A cam roller sits in the fork of a push rod, and something must keep it in the middle while its pin is pressed in and while it runs.
- The fork is 8.4 mm wide. The roller is a 626 ball bearing, 6 mm wide, on a 6 mm pin.
- Datum: the pin's axis. The bearing's inner ring has a flat face from 6.6 to 10.2 mm diameter; the outer ring starts at 10.3 and must stay free to turn.
- One piece goes on each side of the bearing. Both must slide in by hand with the bearing already in the fork.
- Pressing the pin drags on the inner ring with up to 2.3 kN, which passes through one piece into the fork's cheek.
- The cam's edge comes no nearer than 9.5 mm to the axis.
- Oily, below 60 °C. 1,600 a year.

The gap to fill is 8.4 - 6 = 2.4 mm. Two rings of 1.15 mm leave 0.1 mm of play, enough to slide them in and too little for the roller to wander.

The outside is 9.4 mm, so the ring bears on the inner ring only and stays 0.45 mm inside the outer one. It is also 4.8 mm clear of the cam. The bore is 6.1 mm: the pin passes freely, and its press fit stays in the bearing and the fork.

The pressing force sets the material. With a 0.3 mm chamfer on both outer edges, which also helps the ring into the gap, the contact runs from 6.6 to 8.8 mm, or 26.6 mm². 2.3 kN on that is 86 MPa. Free-cutting brass C360 carries it several times over, where a plastic washer would creep.

At 1,600 a year it is turned from bar, parted off to its thickness and tumbled to take off the burrs.

The part in build123d (millimetres):

```python
"""Roller spacer. One on each side of the roller's inner ring. They keep the outer ring off the fork, and carry the pin's pressing force into the cheek."""

from build123d import *

ROLLER_SPACER = (6.1, 9.4, 1.15)
UP = (0, 0, 1)
RIGHT = (1, 0, 0)
BACK = (0, 1, 0)
CENTRE = [(0, 0)]


def outline(*corners):
    """A polygon; a third number rounds that corner."""
    if sum(a[0] * b[1] - b[0] * a[1] for a, b in zip(corners, corners[1:] + corners[:1])) < 0:
        corners = corners[::-1]
    with BuildSketch() as s:
        Polygon(*[c[:2] for c in corners], align=None)
        for c in corners:
            if c[2:] and c[2]:
                fillet(s.vertices().sort_by_distance((c[0], c[1], 0))[0], c[2])
    return s.sketch


def turned(profile, axis="Z", points=CENTRE, mode=Mode.ADD):
    """Revolves a profile of (diameter, place along the axis) about that axis, at each point."""
    half = outline(*[(p[0] / 2, *p[1:]) for p in profile])
    for u, v in points:
        origin, radial, way = {"X": ((0, u, v), BACK, RIGHT), "Y": ((u, 0, v), RIGHT, BACK), "Z": ((u, v, 0), RIGHT, UP)}[axis]
        revolve(Plane(origin, radial, Vector(radial).cross(Vector(way))) * half, Axis(origin, way), mode=mode)


bore, d, thick = ROLLER_SPACER
with BuildPart() as p:
    turned([(bore, 0), (d - 0.6, 0), (d, 0.3), (d, thick - 0.3), (d - 0.6, thick), (bore, thick)])

result = p.part
```
